Design the spine of a waiter robot's upper body. It stands on a steel waist plate, welded there, and carries the arms and the head. Heights are from the plate's top.

- The arms' crossbar bolts to a pad 84 by 40 on the spine's rear face, its middle 327 up.
- The torso's neck slides on the spine through an opening 32 wide and 34.5 deep, 488 up.
- The head comes on a square sleeve, 32 inside, which slips over from above and lands at 631. A plate on the sleeve's foot, 499 up, leaves a clear 30.5 square round the spine, with a notch 12 wide and 1.5 deep in front. The head must face straight ahead. Two M5 screws enter from the front at 609 and 622.
- The head's cables rise inside, from a 24 hole in the plate.

The worst load is 14 kg of tray and food, 317 ahead, with someone leaning 100 N on the tray 482 ahead. We build 150 robots a year, for indoor use.

The two loads add up to 137 N × 0.317 m + 100 N × 0.482 m = 92 N m at the foot. A 30 mm square tube with a 1.5 wall has a section modulus of about 1,490 mm³ with its rounded corners, so it sees 62 MPa. In S355 that leaves room for the weld.

A square section keeps the head facing forward without a key, and gives the arms' pad a flat face. At 30 it has 1 mm a side inside the head's sleeve, which alone would let the head turn by nearly 5°. The plate on the sleeve's foot has 0.25 a side before coating and holds that to about 1°, and the two screws then pull the sleeve's flat front against the rivet nuts' heads. The tube also fits the torso's opening with room to slide. The 27 mm bore is wider than the cable hole below it.

It is sawn to 631, so that the head's sleeve lands on its top end. Two 7 mm holes in the front wall only, at 609 and 622, take M5 rivet nuts, because a 1.5 wall is too thin to tap. It is powder coated with the welded frame.

The part in FreeCAD (millimetres):

```python
"""Mast."""

import FreeCAD as App
import Part
from FreeCAD import Vector

WALL = 3
WAIST = 830
RIVET_NUT_D = 7
WAIST_T = 4
WAIST_Z = WAIST - WALL - WAIST_T
MAST = 30
MAST_WALL = 1.5
MAST_TOP = 1458
EYE_SCREWS = (1436, 1449)
MAST_L = MAST_TOP - WAIST_Z - WAIST_T


def rounded_bar(size, radius, length):
    bar = Part.makeBox(size, size, length, Vector(-size / 2, -size / 2, 0))
    corners = [e for e in bar.Edges if e.BoundBox.ZLength > length / 2]
    return bar.makeFillet(radius, corners)


def square_tube(size, wall, length):
    outer = rounded_bar(size, 1.5 * wall, length)
    inner = rounded_bar(size - 2 * wall, wall / 2, length)
    return outer.cut(inner)


holes = [
    Part.makeCylinder(RIVET_NUT_D / 2, MAST, Vector(0, 0, z - WAIST_Z - WAIST_T), Vector(0, -1, 0))
    for z in EYE_SCREWS
]

result = square_tube(MAST, MAST_WALL, MAST_L).cut(holes)
Part.show(result)
```
